At the knee of a circuit breaker's snap toggle, a single pin joins two upper links to two lower links and takes the pull of both main springs. To each side of the centre plane, an upper link with a 3.82 mm eye lies from 1.1 to 2.1 mm and must turn with the pin, a spring hook 4.2 mm inside hangs at 7.3 mm, and a lower link with a 3.12 mm hole lies from 10.1 to 11.3 mm and swings 54° on it; the handle yoke's legs stand at 12.1 mm, and in the centre plane a cradle comes within 2.1 mm of the pin's axis. Each spring pulls with up to 160 N, but bending is worst as the contacts meet, when an estimated 140 N from each spring and 110 N from each lower link act together; the joints are greased, and 200,000 pins are needed a year.

The pin must be stiff in the middle, hard where the lower links swing, and soft enough at its tips to be riveted. Cold-headed 16MnCr5 allows that: the pin is case-hardened all over, then its tips alone are softened by induction while a cooled collet keeps the journals hard.

The body is 3.9 mm thick. That fits the 4.2 mm hooks, leaves about 0.2 mm to the cradle, and is 0.08 mm larger than the upper links' eyes, which grip it. Bending peaks at the upper link's outer face. Even if all forces lay in one plane, the moment would be 140 × 5.2 + 110 × 8.6 = 1,670 N mm, or 290 MPa. A plain 3 mm pin would see 630 MPa and have no shoulders.

The body ends 10 mm from the centre plane. Journals 3 mm in diameter and 1.4 mm long follow, so each 1.2 mm lower link has 0.2 mm of side play. Heads 4.4 mm across and 0.5 mm high keep the links on and end at 11.9 mm, just inside the yoke.

CAD program (CadQuery, mm):

```python
"""Knee pin. The lower links turn on its hard tenons; only the soft tips are spun over."""

import cadquery as cq

BOTH = (-1, 1)
LOWER_T = 1.2
LOWER_X = 10.1
PIN_D = 3.9
TENON = 3
PIN_HEAD = (0.7, 0.5)

half = LOWER_X - 0.1
sheet = LOWER_T + 0.2

head, high = TENON + 2 * PIN_HEAD[0], PIN_HEAD[1]
pin = cq.Workplane("XY").circle(PIN_D / 2).extrude(half, both=True)
pin = pin.union(cq.Workplane("XY").circle(TENON / 2).extrude(half + sheet, both=True))
for s in BOTH:
    pin = pin.union(
        cq.Workplane("XY", origin=(0, 0, s * (half + sheet))).circle(head / 2).extrude(s * high)
    )

result = pin
```
